- Insulates one side of a stator coil from the iron and from the next coil, in a 200 V class motor.
- Axes: x across from the tooth's centre line, y outward from the motor's axis; mm.
- Slot: tooth flank at x = 7.5, from y = 56.5 to 71.9, inside corners rounded 0.5. The next coil's insulation begins at the slot's centre line, 15° from the tooth's.
- Coil side: wires fill x = 8.0 to 14.4 and y = 57.0 to 71.4. They are laid from the side away from the tooth, after this part is in.
- Iron stack: 84 long. From wire to iron, at least 2.4 of surface path at each end.
- Up to 120 °C in normal duty, varnished in place.
- The maker draws plain thermoplastic section, none under 0.5 thick.
- 144,000 a year.

The coil has to be wrapped on all sides, yet the wire must get in. So this is a channel with two flaps that spring open for winding and fold back over the finished coil.

It is PET film, creased cold from the roll and cut to length, which suits 144,000 a year. The film is 0.5, the thinnest the maker draws. It is thicker than the voltage needs and costs a little heat flow.

Folded, the channel measures 7.4 × 15.4 outside and just clears the slot's centre line. One flap covers 4 from the tooth's tip and the other 10 from the slot floor, which leaves a 1.4 gap. The creases are 0.5 inside and 1.0 outside, so they clear the slot's 0.5 corners.

At 88.4 long it stands 2.2 out of each end of the stack; with its own wall that makes 2.7 of surface path. Plain PET lasts to about 130 °C, so an overloaded winding would age it first.

The part in CadQuery (millimetres):

```python
"""Slot liner. A channel of cold-creased film that wraps one side of a coil."""

import cadquery as cq

SHEET = 0.5
SHEETS = 168
STACK = SHEET * SHEETS
TOOTH_W = 15
SLOT_TOP = 56.5  # heights along the tooth, from the axis
SLOT_FLOOR = 71.9
FILM = 0.5  # of the slot liner, and the radius inside its creases; no thinner channel is drawn
FILM_FLAPS = (4, 10)  # folded over the wound coil from the tooth's tip and from the slot's floor; they part the phases
CUFF = 2.2  # the liner stands out of the stack; with its wall, 2.7 of creepage
WIRE_OUTSIDE = 1.58  # as sold, over its grade 2 enamel
WIRE_PITCH = 1.6  # turn lies on turn
LAYERS = 4
FIRST_LAYER = TOOTH_W / 2 + FILM + WIRE_OUTSIDE / 2 + 0.01
LENGTH = STACK + 2 * CUFF


def rounded_box(x0, x1, y0, y1, corner):
    return (
        cq.Workplane("XY", origin=(x0, y0, 0))
        .box(x1 - x0, y1 - y0, LENGTH, centered=False)
        .edges("|Z")
        .fillet(corner)
    )


FILM_BACK = FIRST_LAYER + (LAYERS - 0.5) * WIRE_PITCH + FILM  # the outside of the flaps

tip, floor = SLOT_TOP + FILM_FLAPS[0], SLOT_FLOOR - FILM_FLAPS[1]
gap = (
    cq.Workplane("XY")
    .center(FILM_BACK, (tip + floor) / 2)
    .rect(4 * FILM, floor - tip)
    .extrude(LENGTH)
)
liner = (
    rounded_box(TOOTH_W / 2, FILM_BACK, SLOT_TOP, SLOT_FLOOR, 2 * FILM)
    .cut(rounded_box(TOOTH_W / 2 + FILM, FILM_BACK - FILM, SLOT_TOP + FILM, SLOT_FLOOR - FILM, FILM))
    .cut(gap)
)

result = liner
```
